Each control cabinet stands on two of these, one under either side, with its cables passing between them. The cabinet floor must sit 100 mm above the shelf below.

Take the cabinet's rear lower corner as datum. The floor is 3 mm sheet, and the skid is welded under it, with the cabinet 631 mm deep. Two M10 screws come up through the shelf at 290 and 570 mm from the rear, 37 mm in from the cabinet's side. They need nuts welded to the skid: hexagon weld nuts DIN 929, each with a 12.5 mm collar that sits in the hole. Nothing may stand out beyond the cabinet's side.

The cabinet weighs 150 kg and rides on a carriage that its buffers can stop at up to 50 m/s². Floor air carries coolant mist. We need 400 a year, and would like one piece for left and right.

One channel of 4 mm DC01, laser-cut and bent twice, gives a flange to weld to the floor, a flange to screw down and an upright web between them. It is 100 mm high and 631 long.

The web lies flush with the cabinet's side, and the open side faces inward, so the weld nuts can be reached. A buffer stop pushes along the web, its stiff direction: 75 kg × 50 m/s² = 3.8 kN for each skid. How far the lower flange bends as the cabinet tips in such a stop is to be tested.

The two screws do not lie evenly about the cabinet's middle. I therefore put four 12.6 mm holes in the lower flange, 25.5 and 254.5 mm to either side of the skid's middle. Turned end for end, the same piece then serves the other side, and two of its holes stay empty. The holes take the 12.5 mm collars of the weld nuts with 0.1 mm of play. The usual 11 mm clearance hole for an M10 screw would be 1.5 mm too small for the collars, and the nuts would stand off the flange.

The part in FreeCAD (millimetres):

```python
"""Skid, drawn for the cabinet's side toward +Y; X points to the cabinet's front and Z up.

The origin is level with the underside of the cabinet's floor, 315.5 mm from the cabinet's rear and 37 mm in from its side.
"""

import math

import FreeCAD as App
import Part
from FreeCAD import Vector

X, Z = Vector(1, 0, 0), Vector(0, 0, 1)
DECK_TOP = 380
BEARER = 50
SHELF_Z, SHELF_T = DECK_TOP + BEARER, 5
SKID_H = 100
CABINET_AT = Vector(902, 0, SHELF_Z + SHELF_T + SKID_H)
CAB_D = 631


def fold(lip, web, t, height, length):
    """Sheet metal channel along X, bent to an inside radius of one thickness."""
    x = -length / 2
    inner, outer = t, 2 * t
    y = web - outer
    low, high = outer - height, -outer

    def on_bend(z, r, angle):
        a = math.radians(angle)
        return Vector(x, y + r * math.cos(a), z + r * math.sin(a))

    def bend(z, r, start, end):
        return Part.Arc(*[on_bend(z, r, a) for a in (start, (start + end) / 2, end)]).toShape()

    def line(a, b):
        return Part.LineSegment(a, b).toShape()

    bottom, floor = Vector(x, lip, -height), Vector(x, lip, t - height)
    ceiling, top = Vector(x, lip, -t), Vector(x, lip, 0)
    profile = Part.Wire([
        line(bottom, on_bend(low, outer, -90)),
        bend(low, outer, -90, 0),
        line(on_bend(low, outer, 0), on_bend(high, outer, 0)),
        bend(high, outer, 0, 90),
        line(on_bend(high, outer, 90), top),
        line(top, ceiling),
        line(ceiling, on_bend(high, inner, 90)),
        bend(high, inner, 90, 0),
        line(on_bend(high, inner, 0), on_bend(low, inner, 0)),
        bend(low, inner, 0, -90),
        line(on_bend(low, inner, -90), floor),
        line(floor, bottom),
    ])
    return Part.Face(profile).extrude(X * length)


SKID_XS = (CABINET_AT.x + 290, CABINET_AT.x + 570)
SKID_T = 4
COLLAR_HOLE_D = 12.6  # takes the 12.5 mm collar of an M10 weld nut, DIN 929
SKID_STATIONS = [s * (x - CABINET_AT.x - CAB_D / 2) for x in SKID_XS for s in (-1, 1)]

skid = fold(-34, 35 + SKID_T / 2, SKID_T, SKID_H, CAB_D)
holes = [Part.makeCylinder(COLLAR_HOLE_D / 2, SKID_T + 2, Vector(x, 0, -SKID_H - 1), Z) for x in SKID_STATIONS]
skid = skid.cut(holes)

result = skid
Part.show(result)
```
